The powered lid of a delivery robot turns on a motor at one end of its hinge. At the other end we need a bearing holder that also carries the lid's end stop.

It bolts to the inner face of a 4.76 mm plate with a 26.2 mm hole on the hinge axis and four 5.5 mm holes on a 40 mm circle; the M5 × 14 screws come from outside. It takes a flanged plastic bush, 18 mm outside and 15 mm long, with a flange 24 mm across and 1 mm thick. The flange faces outward and must stay below the plate's outer face.

Inboard, a two-winged dog on the 16 mm shaft turns in a plane that starts 12.4 mm behind the plate and is 6.4 mm deep. It needs two 8 × 20 mm pins, opposite each other on a 36 mm circle, level with the hinge axis and each midway between two of the plate's screw holes; their place sets the angle at which the lid stops. Allow 34 N m, a 50 N shove at the lid's edge. Room: 60 mm across. Sheltered; 100 a year.

The bush must run true to the plate's hole, so the part is turned from 6061-T6, with spigot and bush seat cut in one chucking.

The body is 52 mm across and 12 mm long, which ends it 0.4 mm short of the dog. A 26 mm spigot, 2 mm high, centres it in the plate. The bush's flange lies on the spigot and ends 3 mm into the 4.76 mm plate, so it stays below the outer face. Spigot and body together are 14 mm long, which supports the bush over its full length.

Four M5 threads match the plate. The two stop pins are pressed through the 12 mm body and stand out by 8 mm, past the full depth of the dog. At 34 N m the pair carries 34 / 0.036 = 944 N each. Over 8 × 12 mm of hole that averages 10 MPa and, with the pins' overhang, peaks near 60, which is light for this alloy.

CAD program (build123d, mm):

```python
"""Idle housing. It has the diameter and bolt circle of the lid motor at the hinge's other end, and holds the plastic bush and the two stop pins. z = 0 is the face that lies on the plate, and z points outward"""

import math
from build123d import *

SHEET = 3.04
MOTOR_D = 52
MOTOR_PCD = 40
JOURNAL_D = 16
STOP_PCD = 36
STOP_PIN_D = 8
LEAD_IN = 0.5
ORIGIN = Location()
CUT = Mode.SUBTRACT


def sin(degrees):
    return math.sin(math.radians(degrees))


def cos(degrees):
    return math.cos(math.radians(degrees))


def raised(places, height):
    return [at * Pos(0, 0, height) for at in places]


def pattern(frame, points, z=0):
    return [frame * Pos(u, v, z) for u, v in points]


def circle_of(diameter, count, start=0):
    return [(diameter / 2 * cos(start + 360 * k / count), diameter / 2 * sin(start + 360 * k / count)) for k in range(count)]


MOTOR_BOLTS = circle_of(MOTOR_PCD, 4, 45)
STOP_PINS = circle_of(STOP_PCD, 2)


def rod(d, z0, z1, places=(ORIGIN,), mode=Mode.ADD):
    if places:
        with Locations(*raised(places, (z0 + z1) / 2)):
            Cylinder(d / 2, abs(z1 - z0), mode=mode)


def holes(places, d, depth):
    """Plain holes that go in from the places' faces."""
    rod(d, -depth, 0, places, CUT)


def lead_in(places, d):
    """A chamfer at the mouth of a bore."""
    with Locations(*places):
        add(turned([(0, 0), (d / 2 + LEAD_IN, 0), (d / 2 - 1, -LEAD_IN - 1), (0, -LEAD_IN - 1)]), mode=CUT)


def outline(points, frame=Plane.XY):
    """A polygon; a third number rounds that corner."""
    with BuildSketch() as sketch:
        Polygon(*(p[:2] for p in points), align=None)
        for x, y, *radius in points:
            if radius:
                fillet(sketch.vertices().sort_by_distance((x, y, 0))[0], radius[0])
    return frame * sketch.sketch


def turned(points):
    """An outline in radius and z, revolved."""
    with BuildPart() as part:
        revolve(outline(points, Plane.XZ), Axis.Z)
    return part.part


IDLE_L = 12
IDLE_BORE = JOURNAL_D + 2
IDLE_FACE = SHEET - 1
IDLE_PROFILE = [(12.5, IDLE_FACE), (13, IDLE_FACE - 0.5), (13, 0), (MOTOR_D / 2 - 0.5, 0), (MOTOR_D / 2, -0.5), (MOTOR_D / 2, -IDLE_L)]

with BuildPart() as part:
    add(turned([(IDLE_BORE / 2, IDLE_FACE), *IDLE_PROFILE, (IDLE_BORE / 2, -IDLE_L)]))
    lead_in([Pos(0, 0, IDLE_FACE)], IDLE_BORE)
    holes(pattern(ORIGIN, MOTOR_BOLTS), 5, IDLE_L)
    holes(pattern(ORIGIN, STOP_PINS), STOP_PIN_D, IDLE_L)

result = part.part
```
